An A4 printer stands on the floor of a steel laboratory cabinet, in a bay that is open to the user. Mains and data cords run beside and above that bay. The liner keeps them apart.

- The front panel's opening is 425 wide and 321 high from the floor, with upper corners of 30 mm radius. The liner continues it flush.
- Depth available between front and back panels: 392.6 mm, starting 1.2 mm behind the cabinet's front plane.
- Behind the bay the back panel has a service opening, 390 mm wide and from 28 to 488 mm above the floor. A screwed cover closes it from outside.
- The printer is 392 x 240 x 104 mm; its paper support reaches about 250 mm high.
- Its two cords, one with a moulded mains plug of 31 x 23 mm, leave upward behind the printer, 253 mm from the bay's left side and 355 mm behind the front plane. A grommet for a 50 mm hole protects them.
- Several cords lie on top; there is no other load.
- The cabinet floor is 2.66 mm steel, and nothing may stand out below it.
- 200 a year.

The cabinet floor already closes the bay below, so the liner only needs two sides and a roof. One strip of 1.21 mm DC01 steel, laser cut and rolled at two corners, makes all three without a seam. Its inside faces are 425 mm apart and 321 mm high with 30 mm corners, so they run on from the front opening without a step.

It fills the whole depth between the front and back panels. At the service opening its roof ends 1.2 mm short of the cover, so with the cover on there is no gap for a hand to reach the wiring. The grommet's 42 mm bore still lets fingers through, but only to the sheathed cords on the roof.

Each side has two tabs, 20 mm wide and 1.5 mm long. They drop into slots in the floor and hold the liner square for welding; being shorter than the floor is thick, they do not stand out below.

The roof has one 50 mm hole for the grommet. It is cut in the flat with the outline. The liner is powder coated with the cabinet after welding.

CAD program (FreeCAD, mm):

```python
"""Bay liner. The bay's left side lies at x = 627; y runs back from the cabinet's front plane, and z up from the floor's top."""

import FreeCAD as App
import Part
from FreeCAD import Vector

SKIN_T = 1.21
CABINET_D = 395
TAB = (20, 1.5)
TAB_Y = (150, 330)
BAY_X, BAY_H, BAY_R = (627, 1052), 321, 30
PRINTER_WAY = (880, 355)
PLUG_HOLE = 50  # its grommet, of 42 bore, passes the printer's mains plug (31 x 23) beside the data cord


def arch(left, right, top, r):
    """A block as deep as the liner, with its two upper long edges rounded."""
    block = Part.makeBox(right - left, CABINET_D - 2 * SKIN_T, top, Vector(left, SKIN_T, 0))
    edges = [e for e in block.Edges
             if abs(e.CenterOfMass.z - top) < 0.01 and abs(e.CenterOfMass.y - CABINET_D / 2) < 0.01]
    return block.makeFillet(r, edges)


LINER_TABS = [(x, y) for x in (BAY_X[0] - SKIN_T / 2, BAY_X[1] + SKIN_T / 2) for y in TAB_Y]


def tabs(places):
    """Tabs under the liner's sides, centred on places."""
    return [Part.makeBox(SKIN_T, TAB[0], TAB[1], Vector(x - SKIN_T / 2, y - TAB[0] / 2, -TAB[1]))
            for x, y in places]


left, right = BAY_X
liner = arch(left - SKIN_T, right + SKIN_T, BAY_H + SKIN_T, BAY_R + SKIN_T)
liner = liner.cut(arch(left, right, BAY_H, BAY_R))
liner = liner.multiFuse(tabs(LINER_TABS)).removeSplitter()
liner = liner.cut(Part.makeCylinder(PLUG_HOLE / 2, SKIN_T + 2, Vector(*PRINTER_WAY, BAY_H - 1)))

result = liner
Part.show(result)
```
